- Stiffens the floor of a robot's steel hull, which must hold a gas explosion inside. It runs across the hull, under the battery hatch.
- Floor: flat, 12 mm thick. The hull's sides stand 520 mm apart, inside to inside.
- Datum: the rib's middle plane. The next supports of the floor are a bulkhead 149 mm behind it and the fold to the nose 305 mm ahead.
- Room: an equipment tray ends 6 mm behind the datum and the battery begins 8 mm ahead of it. The tray has to be lifted over the rib on its way out, so stay within 120 mm of the floor.
- Load: type test at 10.5 bar on the whole floor.
- Dry inside, 100 a year.

The rib takes the pressure on half the floor to each neighbour: (149 + 305) / 2 = 227 mm, so 227 × 520 × 1.05 = 124 kN. The slot is 14 mm wide, which suits 10 mm plate with 1 mm left to the tray and 3 to the battery.

It is laser cut from S355 and welded to floor and sides, so that it works with the floor as a T. The height goes where a beam with yielding ends needs it: 85 mm over the middle, falling to 45 at the sides, with 50 mm radii at the two crests. The tray still clears it.

The plain sum sets the 85 mm. With hinged ends and the whole strip on it, the T bears 124 kN × 0.52 m / 8 = 8.06 kNm in the middle. With 227 mm of floor as its flange it has a section modulus of 26.0 cm³, which makes about 310 MPa, against a yield of 355. At 75 mm over the middle it would have 20.9 cm³ and reach about 385 MPa, 30 over. The sides hold its ends and the floor carries part of the load past it, so the true figure is lower, but only the pressure test can show that. The rib stays well within the 120 mm.

The part in CadQuery (millimetres):

```python
"""Floor rib, drawn lying flat: x runs across the hull, y up and z ahead. Its middle plane is z = 0, and the floor's top is y = 162."""

import cadquery as cq

HULL_Y = 270
HULL_SIDE_T = 10
PAN_T = 12
HULL_IN = HULL_Y - HULL_SIDE_T
BELLY_Z = 150
FLOOR_Z = BELLY_Z + PAN_T
BULKHEAD_T = 10
RIB_H = (85, 45)  # over the middle, where the yield sets it, and at the sides

middle, end = (FLOOR_Z + height for height in RIB_H)
half = [(HULL_IN, FLOOR_Z), (HULL_IN, end), (HULL_IN / 2, middle)]
rib = (
    cq.Workplane("XY")
    .polyline(half + [(-x, y) for x, y in half[::-1]])
    .close()
    .extrude(BULKHEAD_T / 2, both=True)
    .edges("|Z and >Y")
    .fillet(50)
)

result = rib
```
